Each side of a four-wheeled rover has a swinging arm. This part is its backbone, and it joins two wheel legs to a pivot block. Datum: the pivot axis, at the part's mid-length and mid-height.

- Leg fixings: at each end two M5 screws, 20 apart, enter lengthwise 140 from the datum; two more, 20 apart, come from below at 116.
- Pivot block: lies on the inner side, 22 high, with four M5 screws at ±34 and ±62 along the mid-height line. Its bushes, of 10 bore, lie on the datum; the axle's washer, of 5.5 bore, is shut in between them and the part.
- An M5 screw with a 9.5 head must be brought to the pivot axle from outside, straight through the part.
- The tyres' tops are 22 below the datum.
- Bending at the pivot: 10 N m.
- Sand and rain; 400 a year.

Screws enter from the ends, from below and from the side, always in lines 20 apart or at mid-height. Slotted 20 x 40 aluminium profile has a slot or a core hole at every one of these places, so it needs almost no machining. A plain tube would need a threaded insert at each.

The profile lies flat: 40 wide for the paired screws and 20 high, which leaves 12 above the tyres. It is sawn to 280, tapped M5 to a depth of 14 at both ends, and anodised black.

A 10 hole across the middle passes the axle screw's 9.5 head on its driver. It lies on the neutral line, where bending is least. The section left there has a modulus of about 1,200 mm³, so 10 N m gives 8 MPa.

CAD program (FreeCAD, mm):

```python
"""Beam. Origin on the pivot axis, at mid-width; x runs along that axis, y points up, z runs along the beam.
The axle's screw goes in on its driver through the cross hole. While the beam is bolted to the pivot block, a 10 rod in two halves lines this hole up with the block's bushes:
a 5 spigot on the one half passes the axle's washer and fits a bore in the other."""

import FreeCAD as App
import Part
from FreeCAD import Vector

CELL, SLOT_W, SLOT_LIP, SLOT_DEEP, SLOT_ROOM, CORE_D, PROFILE_R = 20, 5.2, 1.8, 6.3, 11, 4.2, 1.5  # 20 series profile, slot 5
BEAM_L = 280
END_TAP, KEY_HOLE = 14, 10
BACK = (1, 0, 0)


def mirrored(half):
    """The corners of one half and of their mirror image."""
    return [*half, *((-x, y) for x, y in half[::-1])]


def prism(corners, length):
    """A polygon extruded along z, at mid-length on the origin."""
    points = [Vector(x, y, -length / 2) for x, y in corners]
    return Part.Face(Part.makePolygon(points + points[:1])).extrude(Vector(0, 0, length))


def hole(at, way, d, depth):
    return Part.makeCylinder(d / 2, depth, Vector(*at), Vector(*way))


def make_profile(length):
    """Slotted profile of two cells, side by side along x."""
    top, lip, floor = CELL / 2, CELL / 2 - SLOT_LIP, CELL / 2 - SLOT_DEEP
    half = [(SLOT_W / 2 + 0.6, top), (SLOT_W / 2, top - 0.6), (SLOT_W / 2, lip), (SLOT_ROOM / 2, lip), (SLOT_ROOM / 2, lip - 1.5), (floor - 1.2, floor)]
    slot = prism(mirrored(half), length)
    centres = [-CELL / 2, CELL / 2]

    profile = Part.makeBox(2 * CELL, CELL, length, Vector(-CELL, -CELL / 2, -length / 2))
    profile = profile.makeFillet(PROFILE_R, [e for e in profile.Edges if abs(e.Length - length) < 1e-6])

    places = [(x, turn) for x in centres for turn in (0, 180)] + [(centres[0], 90), (centres[-1], -90)]
    for x, turn in places:
        profile = profile.cut(slot.rotated(Vector(0, 0, 0), Vector(0, 0, 1), turn).translated(Vector(x, 0, 0)))

    void = [(2.7, lip), (2.7, 6.1), (SLOT_DEEP, 2.5), (SLOT_DEEP, -2.5), (2.7, -6.1), (2.7, -lip)]
    profile = profile.cut(prism([*void, *((-x, -y) for x, y in void)], length))

    for x in centres:
        profile = profile.cut(hole((x, 0, -length / 2), (0, 0, 1), CORE_D, length))
        for end in (-1, 1):
            profile = profile.cut(hole((x, 0, end * length / 2), (0, 0, -end), 5, END_TAP))
    return profile


beam = make_profile(BEAM_L)
beam = beam.cut(hole((-CELL, 0, 0), BACK, KEY_HOLE, 2 * CELL))

result = beam.removeSplitter()
Part.show(result)
```
